- Carries a glass code disc in an encoder's own bearings, and joins it to a motor shaft. Lines on the disc lie 0.056 mm apart, so it must run true.
- Datum: rear face of the encoder housing, and the axis; rearward is plus.
- Motor shaft: a stub of 7.98 mm from a 15 mm shoulder at −16 to its end at −2.5, tapped M4. A 2 mm pin at −14.5 stands out to radius 5.8.
- Two bearings 12 × 21 × 5, from −11 to −6 and −5 to 0; inner rings 14.9 across. A spring pushes the outer rings apart with 20 N. A 12 × 1 circlip is to hold the front inner ring.
- Disc: bore 12, 1 thick, front face at 1.4; bonded, with its index over the pin.
- 4,500 rpm; 20,000 a year.

Runout is what matters, so the hub is turned. Bore and bearing seat are cut in one chucking, and the disc's seat from a collet on that bearing seat. Stainless 303 cuts cleanly and won't rust beside the optics.

The outside is 11.98 mm under both bearings, with room for retaining compound. A 14.6 mm step stops the rear inner ring without touching its seal. In front, the groove is 11.5 mm across and leaves 1.75 mm of wall over the bore.

A flange of 19 mm carries the disc, which a short 11.94 mm register centres roughly; the 0.06 mm of play lets it be centred on its track before the adhesive cures.

One M4 screw through the end wall pulls the nose against the shaft's shoulder. The bore is 0.5 mm deeper than the stub, so the nose seats first. A slot 2.04 wide and 2.8 deep takes the pin, and fixes the angle within about half a degree.

The part in FreeCAD (millimetres):

```python
"""Encoder hub."""

import FreeCAD as App
import Part
from FreeCAD import Vector

GLUE = 0.02
CLEAR = {2: 2.4, 2.5: 2.9, 3: 3.4, 4: 4.5}
ENCODER_BEARING = (12, 21, 5, 14.9)
ENCODER_WAVE_H = 1
HUB_CLIP = (11.5, 1, 3.3, 1.8, 1.7)
STUB_D = 8
STUB_AT = 112
STUB_END_AT = 125.5
ENCODER_AT = 128
ENCODER_SEAT = -2 * ENCODER_BEARING[2] - ENCODER_WAVE_H
DISC_HOLE = 12
DISC_T = 1
DISC_Z = 1.4
HUB_FLANGE, HUB_ABUTMENT, HUB_STEP, HUB_SLOT = 19, 14.6, 0.4, (2.8, 2.04)


def half(*points):
    """The half section of a round piece, from (diameter, z) corners."""
    corners = [Vector(d / 2, 0, z) for d, z in points]
    return Part.Face(Part.makePolygon(corners + corners[:1]))


HUB_NOSE, HUB_END, HUB_FLOOR = STUB_AT - ENCODER_AT, DISC_Z + DISC_T, STUB_END_AT - ENCODER_AT + 0.5
HUB_OUTSIDE = [(ENCODER_BEARING[0] - 0.6, HUB_NOSE), (ENCODER_BEARING[0] - GLUE, HUB_NOSE + 0.3), (ENCODER_BEARING[0] - GLUE, 0), (HUB_ABUTMENT, 0), (HUB_ABUTMENT, HUB_STEP), (HUB_FLANGE, HUB_STEP),
               (HUB_FLANGE, DISC_Z), (DISC_HOLE - 0.06, DISC_Z), (DISC_HOLE - 0.06, HUB_END - 0.3), (DISC_HOLE - 0.66, HUB_END)]
HUB_BORE = [(STUB_D + 0.6, HUB_NOSE), (STUB_D, HUB_NOSE + 0.3), (STUB_D, HUB_FLOOR), (CLEAR[4], HUB_FLOOR)]
HUB_GROOVE = (ENCODER_SEAT - HUB_CLIP[1], ENCODER_SEAT + 0.1)  # the preload holds the circlip against the far wall

groove, (long, wide) = HUB_CLIP[0], HUB_SLOT
hub = half(*HUB_OUTSIDE, (CLEAR[4], HUB_END), *HUB_BORE[::-1]).revolve(Vector(0, 0, 0), Vector(0, 0, 1), 360)
ring = half((groove, HUB_GROOVE[0]), (HUB_FLANGE, HUB_GROOVE[0]), (HUB_FLANGE, HUB_GROOVE[1]), (groove, HUB_GROOVE[1]))
hub = hub.cut(ring.revolve(Vector(0, 0, 0), Vector(0, 0, 1), 360))

# the slot takes the shaft's pin
low, high = HUB_NOSE - long, HUB_NOSE + long - wide / 2
left, right = Vector(0, -wide / 2, high), Vector(0, wide / 2, high)
sides = Part.makePolygon([left, Vector(0, -wide / 2, low), Vector(0, wide / 2, low), right])
end = Part.Arc(right, Vector(0, 0, HUB_NOSE + long), left).toShape()
slot = Part.Face(Part.Wire(sides.Edges + [end]))
hub = hub.cut(slot.extrude(Vector(HUB_FLANGE, 0, 0)))

result = hub
Part.show(result)
```
